A 4.9 kg battery slides sideways into a sleeve under a robot. This part shuts the mouth and must come off in seconds, without tools. Make 200 a year.

Datum: the battery's centre line across the mouth. At −69 mm stands the inside of the sleeve's front wall, 1.5 mm thick, with an upright slot 21 mm high and 4 mm wide. At +84 mm an ear carries an M5 nut for a hand-turned screw. The part's inner face lies flat on the ear, 6.7 mm from the battery's end. A foam pad, 110 × 26 mm and 10 mm thick when free, fills that gap. The battery's leads leave 32 mm above the line from slot to nut and must stay free.

Worst load: 48 N outward, when the robot is carried on its side. It sits near the floor, with splashes.

One end hooks and the other is screwed, so a single thumb screw frees the battery. That makes the part a flat bar with a tongue: laser-cut from 3.04 mm mild steel, tumbled because hands hold it, and powder-coated against splashes.

The tongue is 20 mm wide for the 21 mm slot and reaches to −73 mm, 2.5 mm past the wall. The shoulders stop 1 mm short of the wall. To take the strap off, one slides it 6 mm toward the screw's side and pulls it out.

The bar is 36 mm wide, which backs the 26 mm pad and leaves the leads free. Under 48 N at mid-span it sees 48 × 154/4 = 1.85 N m, about 33 MPa, and bends 0.2 mm. It therefore keeps the foam squeezed. The 5.5 mm screw hole sits at +84 mm, where the bending has run out.

The model, in build123d:

```python
"""Battery strap."""

from build123d import *

PLATE_T = 3.04
CLEAR = {2: 2.4, 3: 3.4, 4: 4.5, 5: 5.5, 6: 6.6}  # clearance holes
BATTERY = (340, 136, 76)
TRAY_FLANGE = 24
STRAP_W = 36
STRAP_TONGUE = (20, 4)
STRAP_SCREW_Y = 84


def discs(points, d):
    """Round faces at these places, to cut holes with."""
    return [Pos(x, y) * Face(Wire.make_circle(d / 2)) for x, y in points]


TRAY_WALL = BATTERY[1] / 2 + 1  # inside

with BuildPart() as strap:
    with BuildSketch():
        with Locations((0, 1 - TRAY_WALL)):
            RectangleRounded(STRAP_W, 2 * TRAY_WALL + TRAY_FLANGE, 4, align=(Align.CENTER, Align.MIN))
            RectangleRounded(STRAP_TONGUE[0], 2 * (1 + STRAP_TONGUE[1]), 1.5)
        add(discs([(0, STRAP_SCREW_Y)], CLEAR[5]), mode=Mode.SUBTRACT)
    extrude(amount=PLATE_T)

result = strap.part
```
